Operators work a stainless clamp through a flat steel lever, and this part makes the lever fit to hold. Distances run along the lever from its pivot.
- Lever: 11 mm wide and 6 mm thick, ending at 86 mm with 4 mm corner radii. Barbs stand out 0.4 mm on both edges at 41 and 73 mm.
- It must cover the spot welds, from 30 mm outwards.
- A pinch point lies 12 mm from the pivot. Keep the holding area at least 20 mm away from it.
- The hand pulls with up to 150 N across the lever, in either direction.
- It must stay on without glue, through daily washing with warm water and detergent.
- Ends no more than 100 mm from the pivot; no thicker than 30 mm across the lever's flat.
- 20,000 a year.

Staying on without glue asks for something that stretches, so this is a soft TPE sleeve, injection moulded. The pocket is 10.5 x 5.5 mm, 0.25 mm tight on every side of the lever, and the barbs bite into it.

It starts at 27.5 mm with a flat-sided neck, 13.5 x 8.5 mm, which leaves 1.5 mm of wall. The part to hold begins about 35 mm out, about 23 mm from the pinch point. Five bulges, 10.5 mm apart, keep the hand from sliding along. They are oval, 23 mm wide and 17.5 mm thick: the hand pulls across the lever, so the wider side follows the lever's width.

The mould parts on the lever's middle plane, through the widest section, so the bulges make no undercuts. A plain blade core draws out of the mouth. Above the lever's end is 4 mm of rubber, and a small pip with a flat 3 mm top takes the gate.

The part in build123d (millimetres):

```python
"""Grip."""

from build123d import *

PLATE = 3
LEVER_WIDTH = 11
LEVER_LENGTH, LEVER_TIP_R = 86, 4
GRIP_MOUTH, GRIP_TOP, RIM_R = 27.5, 90, 0.8
PIP_D, PIP_TOP_D, PIP_HEIGHT = 9, 3, 1.6  # flat on top for the gate
NECK_WIDTH, NECK_THICK, NECK_R = 13.5, 8.5, 1.8
BULGES, FIRST_BULGE, BULGE_PITCH = 5, 42.5, 10.5
BULGE_WIDTH, BULGE_THICK, WAIST_WIDTH, BLEND_R = 23, 17.5, 19, 2.5
GRIP_PINCH = 0.25  # on each side of the lever


def grip_outside():
    """Five bulges of oval section, a crown with its pip, and the flat-sided neck."""
    crest, waist, last = BULGE_WIDTH / 2, WAIST_WIDTH / 2, FIRST_BULGE + (BULGES - 1) * BULGE_PITCH
    foot, pip = (NECK_THICK / 2, FIRST_BULGE - 0.7 * BULGE_PITCH), (PIP_TOP_D / 2, GRIP_TOP + PIP_HEIGHT)
    with BuildPart() as grip:
        with BuildSketch(Plane.YZ) as half:
            with BuildLine():
                Spline((crest, FIRST_BULGE), foot, tangents=((0, -1), (-1, -0.5)))
                for k in range(BULGES - 1):
                    low, mid, high = (FIRST_BULGE + (k + f) * BULGE_PITCH for f in (0, 0.5, 1))
                    TangentArc((crest, low), (waist, mid), tangent=(0, 1))
                    TangentArc((crest, high), (waist, mid), tangent=(0, -1))
                Spline((crest, last), (PIP_D / 2, GRIP_TOP), tangents=((0, 1), (-1, 0.1)))
                Spline((PIP_D / 2, GRIP_TOP), pip, tangents=((-1, 0.1), (-1, 0.3)))
                Polyline(pip, (0, pip[1]), (0, foot[1]), foot)
            make_face()
            fillet([v for v in half.vertices() if abs(v.X - waist) < 0.01], BLEND_R)
        revolve(axis=Axis.Z)
        scale(by=(1, BULGE_THICK / BULGE_WIDTH, 1), about=(0, 0, 0))
        with BuildSketch(Plane.XY.offset(GRIP_MOUTH)):
            RectangleRounded(NECK_WIDTH, NECK_THICK, NECK_R)
        extrude(amount=FIRST_BULGE - GRIP_MOUTH)
        fillet(grip.edges(Select.NEW), BLEND_R)
        fillet(grip.edges().group_by(Axis.Z)[0], RIM_R)
    return grip.part


def grip_pocket():
    with BuildPart() as pocket:
        with BuildSketch(Plane.XZ) as section:
            Rectangle(LEVER_WIDTH - 2 * GRIP_PINCH, LEVER_LENGTH, align=(Align.CENTER, Align.MIN))
            fillet(section.vertices().group_by(Axis.Y)[-1], LEVER_TIP_R)
        extrude(amount=PLATE - GRIP_PINCH, both=True)
    return pocket.part


with BuildPart() as grip:
    add(grip_outside())
    add(grip_pocket(), mode=Mode.SUBTRACT)

result = grip.part
```
